Inside a chuck, this piece turns a drawbar's pull of 19.3 kN into the radial travel of two opposed jaws, over a stroke of 25 mm. Measured back from the chuck's face, it slides in a 100 mm bore from the cover at 8 mm to a web at 76 mm, and through a 50 mm hole in that web, 8 mm thick; the jaws' hooks, 35 mm wide and 10.94 mm thick on necks 17.4 x 13.3 mm, end at 57.7 mm, slope at 10 degrees converging forward, and at mid-stroke have their inner faces 18.3 mm from the axis at 21.5 mm. Each hook may pull outward with 40.5 kN, even at the closed end. The drawbar's screw has a head of 33 x 18 mm, held from behind by an M38 x 1.5 nut 18 mm long, and is turned from the front with a 14 mm key. Grease is supplied; 600 a year.

Bore and stroke set the length: 68 mm less 25 leaves 43, and the head is 42 mm long. Its boss is 33 mm, the web plus the stroke, so a flange on its end can serve as the forward stop.

Two T-grooves hold the hooks with 0.06 mm of play. At the closed end only 24 mm of hook is engaged. Each 13 mm lip then carries 20 kN about 15 mm from its weakest section, which runs slantwise from the groove's end to the rim and is 11 to 15 mm thick, 13 on average. That gives 20,250 x 15 x 6 / (24 x 13²) = 450 MPa in bending, and some 500 with the direct pull. The core of 20MnCr5 yields at about 540 MPa in a section of 63 mm, so the lips hold, but with under a tenth in hand before they first yield: they are the weak spot, and nothing more may be taken off them. The grooves end in drilled rounds of 11.5 mm, so the lips have no sharp notch.

The faces slide under this load, so the piece is 20MnCr5: turned, grooved, case-hardened and ground. Its two guides have 0.02 mm of play, since they centre the work.

The pocket behind gives the screw's head 0.3 mm of float. An 18 mm hole lets the key through, 16.2 mm over its corners.

CAD program (build123d, mm):

```python
"""Wedge plunger.

The origin is the middle of its front face, 21.5 mm behind the chuck's face at mid-stroke; z points forward, and the jaws lie along x.
"""

import math
from build123d import *

GUIDE_PLAY = 0.02  # the plunger centres the work, and is ground to suit its two bores
EDGE = 0.5  # broken edges and mouths of holes
CHAMFER = 1
RELIEF_W, RELIEF_H = 3, 0.5  # run-out for the grinding wheel
BODY_L = 89
BORE_D, WEB_T, BOSS_D = 100, 8, 50  # the plunger's two guides, and the web that is its rear stop
PITCH = {4: 0.7, 5: 0.8, 6: 1, 8: 1, 10: 1.5, 12: 1.75, 20: 2.5, 28: 1, 38: 1.5}  # M8, M28 and M38 have fine pitches
WEDGE_ANGLE, STROKE = 10, 25
PLUNGER_L, KEY_HOLE = 42, 18
GROOVE_FLOOR, HOOK_H, HOOK_W, LIP_T, NECK_W = 18, 11, 35, 13, 18
GROOVE_W, GROOVE_END_D = 37, 11.5  # the groove ends in two drilled rounds, so that its lips have no notch
LEAD_IN = 1.5  # on hook and lips, where they meet at assembly
BOSS_L = WEB_T + STROKE  # the nut's flange meets the web at the forward end
SLOPE = math.tan(math.radians(WEDGE_ANGLE))
HEAD_H = 18
HEAD_FLOAT = 0.3
NUT_M = 38
NUT_L = 18
POCKET_D, POCKET_H, BOSS_THREAD_L = NUT_M - PITCH[NUT_M], NUT_L + HEAD_H + HEAD_FLOAT, NUT_L + 3
DOWN = (Align.CENTER, Align.CENTER, Align.MAX)
OUTWARD = (Align.MIN, Align.CENTER)


def wedge_plane(z):
    """Square to the wedge's slope, through the axis at z."""
    return Plane((0, 0, z), x_dir=(1, 0, SLOPE), z_dir=(-SLOPE, 0, 1))


def wedge_x(u, z):
    """Where a wedge face that lies u from the middle of the plunger's face passes z ahead of it."""
    return u * math.hypot(1, SLOPE) - z * SLOPE


def vee_groove(length, depth):
    """A 90 degree groove along y, in the face z = 0."""
    with BuildPart() as groove:
        with BuildSketch(Plane.XZ):
            Polygon((-depth, 0), (0, -depth), (depth, 0), align=None)
        extrude(amount=length / 2, both=True)
        with GridLocations(0, length, 1, 2):
            Cone(0, depth, depth, align=DOWN)
    return groove.part


r, boss, key, thread, pocket = (BORE_D - GUIDE_PLAY) / 2, (BOSS_D - GUIDE_PLAY) / 2, KEY_HOLE / 2, NUT_M / 2, POCKET_D / 2
end = -PLUNGER_L - BOSS_L
with BuildPart() as plunger:
    with BuildSketch(Plane.XZ):
        Polygon((key, 0), (key, end + POCKET_H), (pocket, end + POCKET_H), (pocket, end + BOSS_THREAD_L),
                (thread, end + BOSS_THREAD_L), (thread, end), (boss - EDGE, end), (boss, end + EDGE),
                (boss, -PLUNGER_L - RELIEF_W), (boss - RELIEF_H, -PLUNGER_L - RELIEF_W), (boss - RELIEF_H, -PLUNGER_L),
                (r - CHAMFER, -PLUNGER_L), (r, CHAMFER - PLUNGER_L), (r, -CHAMFER), (r - CHAMFER, 0), align=None)
    revolve(axis=Axis.Z)
    with BuildSketch(wedge_plane(0)):  # T-groove, and the flat that clears the jaw's shoulder
        with Locations((GROOVE_FLOOR, 0)):
            Rectangle(HOOK_H, GROOVE_W, align=OUTWARD)
            Rectangle(HOOK_H + LIP_T, NECK_W, align=OUTWARD)
        with Locations((GROOVE_FLOOR + HOOK_H / 2, 0)), GridLocations(0, GROOVE_W, 1, 2):
            Circle(GROOVE_END_D / 2)
        with Locations((GROOVE_FLOOR + HOOK_H + LIP_T, 0)):
            Rectangle(r, BORE_D, align=OUTWARD)
    groove = extrude(amount=BODY_L, both=True, mode=Mode.SUBTRACT)
    mirror(groove, Plane.YZ, mode=Mode.SUBTRACT)
    with Locations(Pos(Z=-PLUNGER_L) * Rot(X=180)), PolarLocations(wedge_x(GROOVE_FLOOR + HOOK_H, LEAD_IN - PLUNGER_L), 2):
        add(vee_groove(HOOK_W, LEAD_IN), mode=Mode.SUBTRACT)

result = plunger.part
```
